This pinion spins freely on a hardened 2 mm pin in a servo's gear train, about 4,000 rpm faster than the pin itself. Heights count from its lower end: a 54-tooth driving wheel with a 3.00 mm bore is fixed on it for good from 0 to 1.1, and it drives a 44-tooth wheel (module 0.3, 20 degrees, shift -0.4) at 8.4 mm centres between 1.45 and 2.55. That wheel is lowered into mesh from above. Neighbouring faces lie at -0.05 and 2.9. It passes 0.044 N m at stall and a third of that for long spells, in grease, and the yearly need is 5,000.

Two demands pull against each other: hard flanks, and a bore that runs true on its pin. Fixing the wheel by welding can distort the bore, so the bore is reamed afterwards to 2.02 mm, and steel hardened by then could not be reamed. The choice is 42CrMo4 bought quenched and tempered, which is hard enough to wear well and can still be cut.

The price is paid at the flanks. At stall they see about 1,200 MPa, which this steel bears only briefly; under the lasting load it is near 700.

Twelve teeth with a shift of +0.4 mesh on the 8.4 mm centres. The 2.99 mm stub for the wheel stays under the 3.09 mm root, so the teeth are hobbed straight through, and the wheel seats against their ends. About 0.5 mm of wall remains round the bore. The upper tips are chamfered by 0.25 mm to let the next wheel slide in.

The model, in CadQuery:

```python
"""First pinion, drawn at its height in the servo: its lower end, the brief's zero, is at z = 14.25."""

from math import acos, cos, pi, radians, sin, tan
import cadquery as cq

MIDDLE_PIN_D = 2
PIN_RUN = 0.02
FIRST_WHEEL_TOP = 15.35
MODULE, TEETH, SHIFT, BACKLASH = 0.3, 12, 0.4, 0.02
BOTTOM, TOP = FIRST_WHEEL_TOP, 17.1
PRESSURE_ANGLE = 20
STUB_D, STUB_END = 3, 14.25
STUB_PLAY, EDGE_BREAK, TOOTH_LEAD_IN = 0.01, 0.1, 0.25

tip_d = MODULE * (TEETH + 2 + 2 * SHIFT)
root_d = MODULE * (TEETH - 2.5 + 2 * SHIFT)
bore_d = MIDDLE_PIN_D + PIN_RUN


def gear_outline():
    """Involute teeth with round roots, the first tooth on +x."""
    pressure = radians(PRESSURE_ANGLE)
    pitch_r = MODULE * TEETH / 2
    base_r, tip_r, root_r = pitch_r * cos(pressure), tip_d / 2, root_d / 2
    thickness = MODULE * (pi / 2 + 2 * SHIFT * tan(pressure)) - BACKLASH
    start_r = max(base_r, root_r + MODULE / 2)

    def point(tooth, side, r):
        roll = acos(min(base_r / r, 1))
        half = thickness / (2 * pitch_r) + tan(pressure) - pressure - tan(roll) + roll
        angle = 2 * pi * tooth / TEETH + side * half
        return r * cos(angle), r * sin(angle)

    middle_r = (start_r + tip_r) / 2
    outline = cq.Workplane("XY", origin=(0, 0, BOTTOM)).moveTo(*point(0, -1, start_r))
    for k in range(TEETH):
        outline = (
            outline.threePointArc(point(k, -1, middle_r), point(k, -1, tip_r))
            .threePointArc(point(k, 0, tip_r), point(k, 1, tip_r))
            .threePointArc(point(k, 1, middle_r), point(k, 1, start_r))
            .threePointArc(point(k + 0.5, 0, root_r), point(k + 1, -1, start_r))
        )
    return outline.close()


# The free end of the teeth, which slides into mesh, is bevelled
tooth_lead_in = (
    cq.Workplane("XZ")
    .moveTo(tip_d / 2 + TOOTH_LEAD_IN, TOP)
    .polygon(4, 4 * TOOTH_LEAD_IN)
    .revolve(360, (0, 0, 0), (0, 1, 0))
)
stub = (
    cq.Workplane("XY", origin=(0, 0, STUB_END))
    .circle((STUB_D - STUB_PLAY) / 2)
    .extrude(BOTTOM - STUB_END)
)

pinion = (
    gear_outline()
    .extrude(TOP - BOTTOM)
    .cut(tooth_lead_in)
    .union(stub)
    .faces("<Z")
    .workplane(origin=(0, 0, 0))
    .hole(bore_d)
)

# Both edges of the stub's end, then the mouth of the bore at the free end
pinion = pinion.faces("<Z").edges().chamfer(EDGE_BREAK)
pinion = (
    pinion.faces(">Z")
    .edges(cq.selectors.NearestToPointSelector((0, 0, TOP)))
    .chamfer(EDGE_BREAK)
)

result = pinion
```
